- Plain bearing between a roller's turning axle tube and a fixed steel pin.
- Datum: the tube's end face.
- Tube: 15.875 mm outside, with a seat 13.3 mm in diameter and 11 mm deep. The seat's mouth is countersunk at 90 degrees to 14.1 mm.
- Pin: 10 mm, zinc plated, passing right through. As the frame flexes it tilts by up to about 1.2 degrees.
- A loose thrust washer, 16 mm across with a 10.5 mm bore, sits with its near face 2.1 mm outside the datum. It needs about 0.6 mm of free gap.
- Load: 335 N across the pin and 120 N along it, at walking pace.
- No greasing; rain and grit.
- 30,000 a year, two per roller, from a two-part mould.

Acetal runs dry on steel and doesn't swell much in the wet, so the bush is injection moulded from it. Over 10 x 10 mm the load is 335 / 100 = 3.4 MPa.

The barrel is 10 mm long, 13.55 mm across under the flange and 13.38 mm at the tip, so it is tight along its whole seat. Outside and bore are drafted by 0.5 degrees in the same direction, which keeps the wall at 1.5 mm. The tighter end is also the wider end of the bore, so pressing in brings the bore nearly parallel, at about 10.3 mm. That leaves some 0.3 mm of play, which over the 11.5 mm length allows about 1.6 degrees of tilt.

The flange, 16 x 1.5 mm, takes the thrust and leaves the washer its 0.6 mm. The tip has a 0.5 mm chamfer to start it in the seat.

CAD program (CadQuery, mm):

```python
"""Bush. The flange stands on z = 0 and the seat hangs below it."""

import cadquery as cq

SEAT_D = 13.3
STUB_D = 10
BUSH_GRIP = 0.25  # on diameter, under the flange; 0.08 at the tip
BUSH_PLAY = 0.35  # once pressed in; it lets the stub tilt as the frame flexes
BUSH_SEAT_L = 10
BUSH_FLANGE_D = 16
BUSH_FLANGE_T = 1.5
BUSH_CHAMFER = 0.5
BUSH_ROOT_R = 0.4
DRAFT = 0.5

seat = (
    cq.Workplane("XY")
    .circle((SEAT_D + BUSH_GRIP) / 2)
    .extrude(-BUSH_SEAT_L, taper=DRAFT)
    .faces("<Z")
    .edges()
    .chamfer(BUSH_CHAMFER)
)
flange = cq.Workplane("XY").circle(BUSH_FLANGE_D / 2).extrude(BUSH_FLANGE_T)
bore = (
    cq.Workplane("XY", origin=(0, 0, BUSH_FLANGE_T))
    .circle((STUB_D + BUSH_PLAY + BUSH_GRIP) / 2)
    .extrude(-BUSH_FLANGE_T - BUSH_SEAT_L, taper=DRAFT)
)

bush = (
    seat.union(flange)
    .faces("|Z")
    .faces(">Z[1]")
    .edges(cq.selectors.RadiusNthSelector(0))
    .fillet(BUSH_ROOT_R)
    .cut(bore)
)

result = bush
```
